We need the piece that grips the motor of a small two-legged walker and stops its legs splaying. Datum: motor axis at the gearbox's rear face; x aft, y right, z up, in mm.

- Motor can, below the datum: 12 round, flats at x ±5, 15 long.
- Leg shanks: 4.4 wide, 2.4 thick, centred on y ±13.65. They slide, and swing 10.6° each way about z +11; they widen above z +1. Side force 0.15 N.
- Battery holder, 8 g: lands on x 7 and z −5.4. Its 1.2 mm screws enter 2.5 deep at y ±10.8, z −3.35. Its two openings, 4.2 × 2.3, centre on x 4.1, y ±19.35.
- Customer's shell, 5 g: 2 mm cross pins at x −4.1, y ±19.35, z −2.2.
- Tool access: 1.5 mm thick, from the left along y, at x 0, z −4.4. With the legs in, it passes through a 1.8 mm hole in the left shank, which lines up when that foot is at its highest.

Dry rooms. 50 a year.

Everything hangs on the can, so the piece is a sleeve with a shelf out to both legs. It is filament-printed in PLA, shelf down, then drilled.

The bore is 12.2 mm with 10.2 mm over the flats, which stop it turning. A set screw from the left clamps the can. Its thread is in a steel M2.5 nut, dropped into a trap beside the sleeve; the nut bears on a 2.85 mm pad, tied to the sleeve by a bed 9.6 mm wide.

Each leg guide is 8 mm high with a gap of 2.8 mm, 0.2 mm a side. It is 12.2 mm long: at its foot, 19 mm below the pivot, the shank's edge swings out to 5.8 mm, which leaves 0.3 mm.

Four upright lugs, 3.8 × 1.9 mm, fill the holder's openings aft and take the shell in front. A 1.8 mm rib, in line with the sleeve's rear wall, carries the battery's weight in to it.

The model, in CadQuery:

```python
"""Hip. Origin: the underside, on the motor's axis, 8 mm below the brief's datum."""

import math
import cadquery as cq

SLIDE = 0.2  # play a side of a leg in its guide
PUSH = 0.1  # play a side of what is pushed together; printed bores close up by most of it
ROOM = 0.2  # between pieces that only stand side by side
LEAD = 0.3  # lead-in chamfers
WALL = 0.9  # two beads
CORNER = 0.4  # upright corners as the nozzle leaves them
DRILL_POINT = 118
TAPPER_HEAD_H = 0.8
TAPPER_L = 4
PILOT_D = 0.95
TIP_ROOM = 0.6
MOTOR_W, MOTOR_T = 12, 10
HIP_L, HIP_W, HIP_H, SHELF_T = 14, 40.6, 8, 1.8
SLEEVE_D, SLEEVE_T = 15, 12.6
GUIDE_W, GUIDE_R = 4.8, 1.2
RIB_T = 1.8
LUG_X, LUG_L, LUG_T, LUG_HOLE_D, LUG_HOLE_Z = 4.1, 3.8, 1.9, 2.2, 5.8
SEAT_H = 0.8  # step that the cell holder stands on
GRUB_D = 2.5
GRUB_Z = 3.6
NUT_FLATS = 5
NUT_Y, TRAP_L = 9.4, 1.8  # the face that the nut bears on, and its trap beside the sleeve
BED_W, BED_H = 9.6, 4.5  # the nut's bed, which ties its pad to the sleeve
BAR_SCREW_Y, BAR_BOSS_L, BAR_BOSS_W = 10.8, 4.4, 3  # the cell holder's screws
LEG_Y = 13.65
LEG_T = 2.4
CELL_T = 3.2
CELL_X = 11.2
BAR_H = 4.1


def cos(degrees):
    return math.cos(math.radians(degrees))


GAP_W = LEG_T + 2 * SLIDE
LUG_Y = (HIP_W - LUG_T) / 2
BAR_SCREW_Z = SHELF_T + SEAT_H + BAR_H / 2
GRUB_HOLE_D = GRUB_D + 2 * PUSH
CELL_FRONT = CELL_X - CELL_T / 2 - ROOM
BAR_SEAT = CELL_FRONT - TAPPER_HEAD_H - PUSH  # the holder's screws are sunk out of the cell's way
HIP_PILOT_L = TAPPER_L + TIP_ROOM - (BAR_SEAT - HIP_L / 2)
ON = (True, True, False)
SIDES = (-1, 1)
LEGS = [(0, side * LEG_Y) for side in SIDES]


def across(y):
    """The workplane at y that faces -y, with x and z as its axes."""
    return cq.Workplane("XZ", origin=(0, y, 0))


def flatted(diameter, over_flats):
    """The can's section: a circle with two flats."""
    return cq.Sketch().circle(diameter / 2).rect(over_flats, 2 * diameter, mode="i")


def drilled(diameter, depth):
    """What a twist drill takes out, down from z = 0."""
    point = diameter / 2 / math.tan(math.radians(DRILL_POINT / 2))
    return (
        cq.Workplane("XZ")
        .polyline([(0, 0), (0, -depth - point), (diameter / 2, -depth), (diameter / 2, 0)])
        .close()
        .revolve(360, (0, 0, 0), (0, 1, 0))
    )


hip = cq.Workplane().box(HIP_L, HIP_W, SHELF_T, centered=ON).edges("|Z").fillet(CORNER)

# motor sleeve and leg guides
sleeve = cq.Workplane().placeSketch(flatted(SLEEVE_D, SLEEVE_T)).extrude(HIP_H)
guides = cq.Workplane().pushPoints(LEGS).rect(HIP_L, GUIDE_W).extrude(HIP_H).edges("|Z").fillet(GUIDE_R)
# rib that carries the cell's weight in to the sleeve
rib = cq.Workplane(origin=((SLEEVE_T - RIB_T) / 2, 0, 0)).box(RIB_T, 2 * LEG_Y, HIP_H, centered=ON)
hip = hip.union(sleeve).union(guides).union(rib)

# lugs for the cell holder and a shell
lugs = (
    cq.Workplane()
    .rarray(2 * LUG_X, 2 * LUG_Y, 2, 2)
    .box(LUG_L, LUG_T, HIP_H, centered=ON)
    .faces(">Z")
    .edges()
    .chamfer(LEAD)
)
seat_in, seat_out = LEG_Y + GUIDE_W / 2, LUG_Y - LUG_T / 2
seats = (
    cq.Workplane(origin=(LUG_X, 0, SHELF_T))
    .pushPoints([(0, side * (seat_in + seat_out) / 2) for side in SIDES])
    .box(LUG_L, seat_out - seat_in, SEAT_H, centered=ON)
)
# bosses for the cell holder
bosses = (
    cq.Workplane()
    .pushPoints([((HIP_L - BAR_BOSS_L) / 2, side * BAR_SCREW_Y) for side in SIDES])
    .box(BAR_BOSS_L, BAR_BOSS_W, BAR_SCREW_Z + BAR_BOSS_W / 2, centered=ON)
)
hip = hip.union(lugs).union(seats).union(bosses)

# the nut's bed
bed = cq.Workplane(origin=(0, -LEG_Y / 2, 0)).box(BED_W, LEG_Y, BED_H, centered=ON)
# the pad that the nut bears on
pad = across(-NUT_Y).rect(BED_W, GRUB_Z + NUT_FLATS / 2, centered=(True, False)).extrude(LEG_Y - NUT_Y)
hip = hip.union(bed).union(pad)

# its trap, open above
trap_w = (NUT_FLATS + 2 * PUSH) / cos(30)
hip = hip.cut(across(-NUT_Y).center(0, GRUB_Z).polygon(6, trap_w).extrude(-TRAP_L))
hip = hip.cut(across(-NUT_Y).center(0, GRUB_Z).rect(trap_w, HIP_H, centered=(True, False)).extrude(-TRAP_L))

# bore for the N20 can
hip = hip.cut(cq.Workplane().placeSketch(flatted(MOTOR_W + 2 * PUSH, MOTOR_T + 2 * PUSH)).extrude(HIP_H))
rim_x, rim_y = MOTOR_T / 2 + LEAD, MOTOR_W / 2 + LEAD
hip = hip.edges(
    cq.selectors.BoxSelector((-rim_x, -rim_y, HIP_H - LEAD), (rim_x, rim_y, HIP_H + LEAD), boundingbox=True)
).chamfer(LEAD)

hip = hip.cut(
    cq.Workplane()
    .pushPoints(LEGS)
    .rect(HIP_L - 2 * WALL, GAP_W)
    .extrude(HIP_H)
    .edges("|Z")
    .fillet(GUIDE_R - WALL)
)
for side in SIDES:
    hip = hip.cut(
        across(side * LUG_Y)
        .pushPoints([(-LUG_X, LUG_HOLE_Z), (LUG_X, LUG_HOLE_Z)])
        .circle(LUG_HOLE_D / 2)
        .extrude(LUG_T / 2, both=True)
    )
# way for the set screw and its key, on through the guide's outer wall
hip = hip.cut(across(0).center(0, GRUB_Z).circle(GRUB_HOLE_D / 2).extrude(LEG_Y + GUIDE_W / 2))
pilot = drilled(PILOT_D, HIP_PILOT_L).rotate((0, 0, 0), (0, 1, 0), 90)
for side in SIDES:
    hip = hip.cut(pilot.translate((HIP_L / 2, side * BAR_SCREW_Y, BAR_SCREW_Z)))

result = hip
```
